- Carries one corner of a 330 kg floor-standing robot and ties it to the floor.
- Datum: the floor, and the vertical plane through the long edge of the machine's base plate.
- Above: a steel pad, 80 mm wide, with its underside 95 mm above the floor. It runs from the datum plane inward under the machine, and the foot is welded to it.
- Below: an M16 floor anchor, 35 mm outside the datum plane. A spanner must reach it from above.
- Room: up to 90 mm outside the datum plane.
- Load: 2 kN down, which is over half the machine's weight on one corner, with 300 N sideways from the swinging arm.
- Dry or oily shop floor.
- 1,200 a year.

The anchor stands outside the machine and the load comes down inside its edge, so the foot is an L: an upright under the pad and a toe on the floor. Sawing it from 120 x 80 x 10 angle in S235, with the long leg cut down to 95 mm, gives both legs with no bend or weld between them, and leaves one hole to drill. The angle's root radius of 11 mm, which the model leaves out, ends 9 mm short of the anchor's 30 mm washer.

The upright is 95 mm high and stands just inside the datum plane. The toe runs 70 mm out, which puts the 18 mm anchor hole at its middle, open from above. The length of 80 mm matches the pad.

Thickness is set by bending at the top of the upright. The anchor is 40 mm from its middle, so (2,000 x 40 + 300 x 95) / (80 x 10² / 6) = 81 MPa with 10 mm steel, about a third of yield.

The model, in FreeCAD:

```python
"""Foot."""

import FreeCAD as App
import Part
from FreeCAD import Vector

FOOT_H = 105
FOOT_W = 80
FOOT_T = 10
FOOT_TOE = 70
ANCHOR_D = 18  # for M16 floor anchors

height = FOOT_H - FOOT_T
points = [(-FOOT_T, 0), (FOOT_TOE, 0), (FOOT_TOE, FOOT_T), (0, FOOT_T), (0, height), (-FOOT_T, height)]
profile = Part.makePolygon([Vector(-FOOT_W / 2, y, z) for y, z in [*points, points[0]]])
foot = Part.Face(profile).extrude(Vector(FOOT_W, 0, 0))
foot = foot.cut(Part.makeCylinder(ANCHOR_D / 2, FOOT_T, Vector(0, FOOT_TOE / 2, 0)))

result = foot
Part.show(result)
```
